This plate closes the underside of a furnace chamber's door, carries its lining and lets cooling air in. Sizes are from the tube's axis and the seam, forward into the door.

- The shell above is 340 mm wide and 218 mm deep. A rim strip, joined to the plate's edge, fits round it with 0.3 mm of play.
- Shell and bottom plate stop 1 mm short of the seam, in the door as in the rear half.
- The shell's frame has M5 threads at ±159.5, 30 and 148 forward, and ±120, 207.5 forward.
- The lining stands on four M4 standoffs at ±115, 45 and 120 forward.
- An 82 mm fibre collar round the tube passes through, with 3 mm to grow.
- A fan draws 41 m³/h up between casing (282 mm wide, 141 mm deep) and shell. Air must reach the front and the left wall, which has the handle.
- M3 screws for a magnet bracket pass 158.5 mm left, 9.5 and 20.5 forward.
- A tool trapped below can push up with 1500 N.
- 30 a year.

Strength against a trapped tool chooses the steel. I estimate that this plate, 2 mm thick in S355, bears 2200 N, still to be tested. Scaled by yield strength, S235 would bear 2200 × 235 / 355 = 1460 N, less than the 1500 N that can arise.

The outline is laser-cut, 340.6 mm wide, with 10.3 mm corners, so the rim strip welded round it clears the shell by 0.3 mm. The two are coated together.

Air enters where it is wanted: 21 slots of 5 × 26 mm along the front and 13 of 5 × 24 mm along the left, under the wall that the operator touches. Together they open about 41 cm², so 41 m³/h enters at some 2.8 m/s. Bars 5 mm wide remain between the slots.

The half-round cut-out is 88 mm across, which leaves the fibre collar its 3 mm. Plain clearance holes take the six M5 cap screws, the lining's four M4 screws and the bracket's two M3 screws, all put in from below.

The model, in CadQuery:

```python
"""Door bottom cap."""

import cadquery as cq

SIDES = (-1, 1)
CLEAR = {3: 3.4, 4: 4.5, 5: 5.5, 6: 6.6, 8: 9}
SHEET = 1.5
SHELL_X, SHELL_R, SEAM = 170, 10, 1
DOOR = -1  # the way the door half lies from the seam
DEPTH = 218
CAP_T = 2
BAND_PLAY = 0.3
RING_W = 18
CASING = 140
HEAT_GAP = 3  # keeps the shell and its caps off the casing and the lining as these grow
THROAT_COLLAR_D = 82
CASING_FEET = [(s * 115, DOOR * y) for s in SIDES for y in (45, 120)]
SWITCH_X = SHEET + RING_W - SHELL_X
SWITCH_Y = 15
SWITCH_FOOT_SCREWS = [(SWITCH_X - 8, DOOR * SWITCH_Y + s * 5.5) for s in SIDES]

edge = SHEET + RING_W / 2
cap_screws = [
    (s * x, DOOR * y)
    for s in SIDES
    for x, y in ((SHELL_X - edge, 30), (SHELL_X - edge, DEPTH - 70), (120, DEPTH - edge))
]

x, depth = SHELL_X + BAND_PLAY, DEPTH + BAND_PLAY

cap = (
    cq.Workplane("XY")
    .moveTo(0, DOOR * (SEAM + depth) / 2)
    .rect(2 * x, depth - SEAM)
    .extrude(CAP_T)
    .edges("|Z")
    .edges("<Y")
    .fillet(SHELL_R + BAND_PLAY)
)

holes = (
    cq.Workplane("XY")
    .circle(THROAT_COLLAR_D / 2 + HEAT_GAP)
    .extrude(CAP_T)
)
cap = cap.cut(holes)

for diameter, points in (
    (CLEAR[5], cap_screws),
    (CLEAR[4], CASING_FEET),
    (CLEAR[3], SWITCH_FOOT_SCREWS),
):
    cap = cap.cut(cq.Workplane("XY").pushPoints(points).circle(diameter / 2).extrude(CAP_T))

# cooling air inlet
inlet = (
    cq.Workplane("XY")
    .pushPoints([(x, DOOR * (CASING + 17)) for x in range(-100, 101, 10)])
    .slot2D(26, 5, 90)
    .extrude(CAP_T)
)

# and for the wall with the handle and latches
wall_inlet = (
    cq.Workplane("XY")
    .pushPoints([(4 - CASING, DOOR * y) for y in range(15, CASING, 10)])
    .slot2D(24, 5)
    .extrude(CAP_T)
)

result = cap.cut(inlet).cut(wall_inlet)
```
